A toy robot's fist, an ABS moulding painted silver, lacks its thumb, which is to be black and made as a piece of its own, 60,000 a year. The palm is 18.4 mm high and narrows upward by 0.6° a side; from the front edge of its inner side (rounded by 3 mm, but measured here as a sharp corner) a shoulder runs 7.6 mm across and 3 mm forward, the palm's side then goes on 7.5 mm forward, and the curled fingers close off the space along a line from 11.7 mm forward at the far side to 18 mm forward at the near side. The thumb has to sit on that shoulder and survive being picked at by a child.

Black beside silver would need a close mask round the whole thumb, with its edge in plain view, if the thumb were part of the fist. As a separate ABS moulding it has its colour in the plastic and needs no paint.

The thumb is 8.2 mm high, a little under half the palm, and bends forward across the hand. Its tip ends about 11.4 mm ahead of the palm's edge, short of the fingers, so it doesn't touch them when it is fitted.

Its root is cut to the palm's own shape, with 0.06 mm left for cement. That gives a bonded face of roughly 7 × 8 mm and also sets the thumb's angle, so no peg is needed for that. It leaves the height free: a jig has to hold the thumb's top 2 mm below the palm's while the cement sets. The silver must be kept off the shoulder, or the thumb hangs on the paint and a child can pick it off. A plain mask does that when the fist is sprayed; its edge lies half a millimetre inside the thumb's root, where it doesn't show, so roughly 6 × 7 mm of the face bonds to bare plastic. The top edge is bevelled by 0.6 mm, which gives a picking finger less to catch. The outline is the same all the way up apart from draft, so a simple two-part injection mould makes it. The root leans the other way from the sides, by 0.6° as the palm does, so the half of the mould beneath the thumb has to form it.

A solid thumb would be about 5.4 mm thick near its root, where ABS should stay under about 4 mm, and would sink there. So it has a blind hole from beneath, 2 mm in diameter at its floor and 6 mm deep, with its centre 2 mm across and 3.8 mm forward from the palm's edge. The thickest place left is the tip, at about 3.8 mm. The half of the mould that forms the root forms the hole too.

CAD program (build123d, mm):

```python
"""Thumb.

Forward is -y, up is +z, and +x runs across the palm from its inner side. The front edge of that side is at x = -1.8, y = -6.5;
z = 0 is half-way up the palm.
"""

import math
from functools import cache
from build123d import *

DRAFT = 1  # degrees, on walls
PIN_DRAFT = 0.6
CEMENT = 0.06  # bond line under a trim
PALM = [(12, 0), (-1.8, 0), (-1.8, -6.5, 3), (5.8, -9.5, 1), (6.2, -17), (5, -23.8), (12, -24.8)]
THUMB = [(-1.4, -5), (-3, -11.5, 2), (-0.2, -13, 1), (0.2, -18.6, 1.8), (4, -17.2, 1.8), (3.4, -12.5, 1), (5, -8)]
FINGERS = 4
FINGER_W = 4.6
CORE_AT, CORE_D, CORE_DEPTH = (0.2, -10.3), 2, 6  # blind hole from beneath, which keeps the root from sinking


def lean(depth, degrees=DRAFT):
    """How far a drafted wall leans over that depth."""
    return abs(depth) * math.tan(math.radians(degrees))


def spot(axis, at, h):
    """The point at height h along the axis; at is (y, z) for "x", (x, z) for "y" and (x, y) for "z"."""
    a, b = at[0], at[1]
    return Vector({"x": (h, a, b), "y": (a, h, b), "z": (a, b, h)}[axis])


def corners(outline, inset):
    """Each corner of an outline of (a, b[, radius]) that is moved in by inset: its arc's start, middle, end and centre."""
    points = [Vector(p[0], p[1]) for p in outline]
    hand = math.copysign(1, sum(a.cross(b).Z for a, b in zip(points, points[1:] + points[:1])))
    out = []
    for k, p in enumerate(points):
        u, v = (p - points[k - 1]).normalized(), (points[(k + 1) % len(points)] - p).normalized()
        mitre = Vector(-(u + v).Y, (u + v).X) / (1 + u.dot(v))
        p, turn = p + mitre * hand * inset, math.copysign(1, u.cross(v).Z)
        if len(outline[k]) < 3 or not outline[k][2]:
            out.append((p, p, p, None))
            continue
        r = max(outline[k][2] - inset * hand * turn, 0.2)
        reach, centre = r * abs(u.cross(v).Z) / (1 + u.dot(v)), p + mitre * turn * r
        out.append((p - u * reach, centre + (p - centre).normalized() * r, p + v * reach, centre))
    return out


def ring(axis, outline, h, inset=0.0):
    """The outline as a wire across the axis."""
    arcs, edges = corners(outline, inset), []
    for arc, onward in zip(arcs, arcs[1:] + arcs[:1]):
        start, middle, end, then = (spot(axis, tuple(p), h) for p in (*arc[:3], onward[0]))
        if arc[3] is not None:
            edges.append(Edge.make_three_point_arc(start, middle, end))
        edges.append(Edge.make_line(end, then))
    return Wire(edges)


def stack(axis, outline, *levels):
    """A solid along the axis through levels (h, inset) of one outline. A level (h, inset, h, inset) is reached by an arc through the second pair."""
    faces, way = [Face(ring(axis, outline, *levels[k][:2])) for k in (0, -1)], spot(axis, (0, 0), 1)
    for low, high in zip(levels, levels[1:]):
        steps = [low[:2], high[2:], high[:2]] if len(high) > 2 else [low[:2], high]
        rings = [(h, corners(outline, inset)) for h, inset in steps]
        for k in range(len(outline)):
            at = lambda corner, part: [spot(axis, tuple(r[corner % len(outline)][part]), h) for h, r in rings]
            start, middle, end, onward = at(k, 0), at(k, 1), at(k, 2), at(k + 1, 0)
            if len(steps) == 2:
                faces.append(Face(Wire.make_polygon([*end, *onward[::-1]])))
            else:
                faces.append(Face.extrude(Edge.make_three_point_arc(*end), onward[0] - end[0]))
            if rings[0][1][k][3] is None:
                continue
            centre = at(k, 3)
            if (centre[-1] - centre[0]).cross(way).length > 1e-6:
                faces.append(Face.make_surface_from_curves(*(Edge.make_three_point_arc(start[i], middle[i], end[i]) for i in (0, 1))))
                continue
            u, v = start[0] - centre[0], end[0] - centre[0]
            side = Edge.make_line(*start) if len(steps) == 2 else Edge.make_three_point_arc(*start)
            faces.append(Face.revolve(side, u.get_angle(v), Axis(centre[0], u.cross(v))))
    return Solid(Shell(faces))


def slab(axis, outline, root, tip, inset=0.0, draft=DRAFT, bevel=0.0, round=0.0):
    """A drafted extrusion that narrows from root to tip, with a bevelled or rounded edge there."""
    way, edge = math.copysign(1, tip - root), bevel or round
    top = inset + lean(abs(tip - root) - edge, draft)
    levels = [(root, inset), (tip - way * edge, top)]
    if edge:
        sag = edge * (1 - math.sqrt(0.5)) + 0.02 * edge
        levels.append((tip, top + edge, tip - way * sag, top + sag) if round else (tip, top + edge))
    return stack(axis, outline, *levels)


CUT = Mode.SUBTRACT


def palm(inset=0.0):
    high = FINGERS * FINGER_W / 2
    return slab("z", PALM, -high, high - inset, inset, PIN_DRAFT, bevel=0.6 * (inset <= 0))


@cache
def make_thumb():
    with BuildPart() as thumb:
        add(slab("z", THUMB, -1, 7.2, bevel=0.6))
        add(palm(-CEMENT), mode=CUT)
        add(Solid.make_cone(CORE_D / 2 + lean(CORE_DEPTH, PIN_DRAFT), CORE_D / 2, CORE_DEPTH, Plane((*CORE_AT, -1))), mode=CUT)
    return thumb.part


result = make_thumb()
```
